- Seals the joint between a blower's outlet and the air mast it blows into.
- The mast's opening is 80 mm wide and 160 mm high. The blower's faces it on the same centre and is 2 mm smaller on every side.
- The blower's outlet has a flat flange 12 mm wide all round. The mast's face is flat 1 mm sheet.
- Flange and mast stand 7 mm apart. The blower is on rubber mounts, so that gap shifts a little as it runs.
- The joint passes through a cut-out 104 mm wide in another wall.
- 2,000 m³/h of air passes at about 43 m/s; no shaking may go across to the mast.
- Damp air with some spray mist.
- 40 a year.

A 7 mm gap that moves needs something soft with travel to spare. I choose soft closed-cell EPDM foam 10 mm thick, since open cells would soak up the spray mist and let air through: closed up it is squeezed by 3 mm, so it still touches when the blower rocks away, and it passes little vibration to the mast.

The shape is a plain frame. Inside it is 80 × 160 mm, the same as the mast's opening, because an edge standing in air at 43 m/s would flutter and cost pressure. Outside it is 100 × 180 mm, which reaches the flange's outer edge and leaves 2 mm each side in the wall's cut-out. Corners are rounded, 2 mm inside and 3 mm outside, so that they do not tear.

Forty a year do not justify a cutting die; the laser cuts it from sheet. It is glued to the mast, and the blower's flange only presses on it.

The part in CadQuery (millimetres):

```python
"""Blower gasket."""

import cadquery as cq

BLOWER_Z = 480
SCROLL_X = (-112, -32)
SCROLL_R = 235
OUTLET_H = 160
GASKET_T = 10
OUTLET_LIP = 10


def span(u0, u1, v0, v1, radius):
    """A rounded rectangle between two pairs of limits, as thick as the gasket."""
    return (
        cq.Workplane("XZ", origin=((u0 + u1) / 2, 0, (v0 + v1) / 2))
        .rect(abs(u1 - u0), abs(v1 - v0))
        .extrude(GASKET_T)
        .edges("|Y")
        .fillet(radius)
    )


OUTLET_Z = (BLOWER_Z + SCROLL_R - OUTLET_H, BLOWER_Z + SCROLL_R)

gasket = span(
    SCROLL_X[0] - OUTLET_LIP, SCROLL_X[1] + OUTLET_LIP, OUTLET_Z[0] - OUTLET_LIP, OUTLET_Z[1] + OUTLET_LIP, 3
).cut(span(*SCROLL_X, *OUTLET_Z, 2))

result = gasket
```
